- Seals the gap through which a spanner reaches the coupling screws at each end of a robot's forearm.
- The gap is 6 mm wide, between a flat metal rim and the end face of an Ø75 tube.
- Its floor is Ø73, with a 4 mm wide groove in it. Only 0.7 mm and 1.1 mm of floor remain beside the groove.
- The seal must keep out dust and splashes (IP54), with nothing turning against it.
- For service it is pushed aside onto the tube and put back, by hand, without taking the arm apart.
- It may stand up to 1 mm above the tube.
- Oil mist and hand contact.
- Two per arm: 6,000 a year.

With so little floor beside the groove, the band can't rely on its bore alone. It is moulded 6.5 mm wide for the 6 mm gap, so it also presses on both side faces.

The bore is Ø72.3, 1% under its seat. That tension holds it without glue or a clip. Moving it onto the Ø75 tube stretches it by 3.7%, which fingers manage and rubber recovers from.

The outside is Ø75.4 as moulded. Stretched and squeezed in place, it stands roughly 0.7 mm above the tube. Its outer edges are rounded to 0.5 mm, so a hand or sleeve doesn't lift them.

NBR withstands oil. The plain ring is compression moulded in one piece, with no joint to leak.

CAD program (OpenSCAD, mm):

```openscad
// Forearm band.

$fn = 192;

LIP_D = 73;
BAND_UNDERSIZE = 0.01;  // of its bore
BAND_SQUEEZE = 0.5;  // on its width
FOREARM_D = 75;
FOREARM_BAND = 6;
EDGE_R = 0.5;

seat_d = LIP_D;
d = FOREARM_D + 0.4;
room = FOREARM_BAND;
bore = round(seat_d * (1 - BAND_UNDERSIZE) * 10) / 10;

// A ring from z0 to z1, its outer edges rounded to r.
module ring(bore, d, z0, z1, r) {
    rotate_extrude()
        hull() {
            translate([bore / 2, z0])
                square([(d - bore) / 2 - r, z1 - z0]);
            for (z = [z0 + r, z1 - r])
                translate([d / 2 - r, z])
                    circle(r, $fn = 48);
        }
}

ring(bore, d, 0, room + BAND_SQUEEZE, EDGE_R);
```
